What it does: gives a moulded plastic end cap a lasting thread for greasing a linear carriage. Each year 200,000 are needed.

- Takes an M6 x 0.75 grease nipple, or a plug of the same thread that reaches 7.2 mm below the nut's outer face.
- The plug's full thread starts 0.25 mm below that face, with some run-out above it.
- The cap is moulded round the nut. Its outer face must lie flush with the cap's.
- Room in the cap: its top is 5.2 mm from the thread's axis, and it is 8.7 mm deep, of which the last 1 mm is a grease channel that must stay open.
- Tightening twists the nut and pulls it outward. Grease passes straight through.

There are only 5.2 mm from the axis to the top of the cap, so the outside has to stay small. At 8 mm it leaves 1 mm of brass over the M6 thread and 1.1 to 1.2 mm for the plastic.

The nut is turned, knurled, tapped and parted off from C360 brass bar in one set-up. The knurl resists twist; a plain round nut could turn in the cap as a nipple is tightened. It is straight, with 50 teeth at 0.5 mm pitch, and 8 mm over its crests. At 0.25 mm deep, it leaves 0.75 mm of brass over the thread. A groove 1.5 mm wide and 7.2 mm across fills with plastic and resists pull.

It is 7.7 mm long, which just leaves the grease channel free behind it. A counterbore 6.5 mm wide and 1 mm deep clears the run-out of the plug's thread, so that the plug can seat. The remaining 6.7 mm of thread is more than one diameter.

The model, in FreeCAD:

```python
"""Port nut. Moulded into the cap, where its knurl and groove hold it; its outer face lies on z = 0.

NUT_D is the size over the knurl's crests.
"""

import FreeCAD as App
import Part
from FreeCAD import Vector

PORT = 6
NUT_D, NUT_L, NUT_GROOVE_D, NUT_GROOVE_W = 8, 7.7, 7.2, 1.5
KNURL_TEETH, KNURL_DEPTH = 50, 0.25  # straight knurl of 0.5 mm pitch
NUT_RELIEF = 1  # room for the run-out of the plug's thread
PLUG_HOLE = 6.5

groove_base = Vector(0, 0, -(NUT_L + NUT_GROOVE_W) / 2)
groove = Part.makeCylinder(NUT_D / 2, NUT_GROOVE_W, groove_base).cut(
    Part.makeCylinder(NUT_GROOVE_D / 2, NUT_GROOVE_W, groove_base)
)

# Square bars, set corner inward, cut the knurl's 90 degree grooves
r = NUT_D / 2
square = Part.makePolygon([
    Vector(r - KNURL_DEPTH, 0, 0),
    Vector(r, -KNURL_DEPTH, 0),
    Vector(r + KNURL_DEPTH, 0, 0),
    Vector(r, KNURL_DEPTH, 0),
    Vector(r - KNURL_DEPTH, 0, 0),
])
bar = Part.Face(square).extrude(Vector(0, 0, -NUT_L))
knurl = Part.makeCompound([
    bar.rotated(Vector(0, 0, 0), Vector(0, 0, 1), i * 360 / KNURL_TEETH)
    for i in range(KNURL_TEETH)
])

nut = Part.makeCylinder(NUT_D / 2, NUT_L, Vector(0, 0, -NUT_L))
nut = nut.cut(groove).cut(knurl)
nut = nut.cut(Part.makeCylinder(PORT / 2, NUT_L, Vector(0, 0, -NUT_L)))
nut = nut.cut(Part.makeCylinder(PLUG_HOLE / 2, NUT_RELIEF, Vector(0, 0, -NUT_RELIEF)))

result = nut
Part.show(result)
```
